A driverless sweeper's front bumper slides back 50 mm on two parallel stays. This part guides one stay and holds its stop. Distances run forward from the front face of the frame's bulkhead.
- The stay is a 19 mm square tube. It runs in two bought acetal glides with 22.4 mm square spigots, 25 mm long, one in each end of this part.
- A push may land 404 mm off the bumper's centre. With friction up to 0.3 the stays must not jam.
- The stop is a shoulder screw, 8 mm in diameter and 30 mm long, lying across at 50 mm with a 2 mm washer on each side. It must squeeze nothing.
- The screw may take 1,100 N.
- A frame rail supports the top at 0 to 110 mm and at 300 to 340 mm; the 8 mm bulkhead supports the rear.
- The bumper bar comes back to 470 mm.
- Wet grit; 600 a year.

The glides and the screw almost choose the section. A stock square tube of 25.4 mm with a 1.5 mm wall has the 22.4 mm bore. With two washers it measures 29.4 mm across, so the 30 mm shoulder keeps 0.6 mm of play and clamps nothing.

Length is the free choice, and jamming settles it. At 410 mm the glides' middles stand 385 mm apart. The stays then jam only at a friction of 385 / (2 × 404) = 0.48, well above 0.3. The front end lies 390 mm ahead of the bulkhead, clear of the bar at full stroke.

S235 tube is sawn square and drilled once, 8.2 mm through both walls, 340 mm from the front end. The stop load presses on two walls: 1,100 N / (2 × 1.5 × 8 mm) = 46 MPa, so the hole needs no bush.

CAD program (FreeCAD, mm):

```python
"""Bumper sleeve, drawn along z from its front end at z = 0 to its rear end.

The values named _Y are places on the machine and grow rearward; the bulkhead's front face lies at -720.
"""

import FreeCAD as App
import Part
from FreeCAD import Vector

SLEEVE_Y = (-1110, -700)
SLEEVE_TUBE = 25.4
TUBE_WALL = 1.5
STAY_BOLT_Y = -770
SLEEVE_HOLE = 8.2


def rounded_bar(w, h, radius, length):
    """Rectangular bar along z with rounded long edges."""
    bar = Part.makeBox(w, h, length, Vector(-w / 2, -h / 2, 0))
    long_edges = [e for e in bar.Edges if e.BoundBox.ZLength > length / 2]
    return bar.makeFillet(radius, long_edges)


def tube_length(w, h, wall, length):
    """Rectangular tube along z."""
    outer = rounded_bar(w, h, 2 * wall, length)
    inner = rounded_bar(w - 2 * wall, h - 2 * wall, wall, length)
    return outer.cut(inner)


def make_bumper_sleeve():
    tube = tube_length(SLEEVE_TUBE, SLEEVE_TUBE, TUBE_WALL, SLEEVE_Y[1] - SLEEVE_Y[0])
    hole = Part.makeCylinder(
        SLEEVE_HOLE / 2,
        2 * SLEEVE_TUBE,
        Vector(-SLEEVE_TUBE, 0, STAY_BOLT_Y - SLEEVE_Y[0]),
        Vector(1, 0, 0),
    )
    return tube.cut(hole)


result = make_bumper_sleeve()
Part.show(result)
```
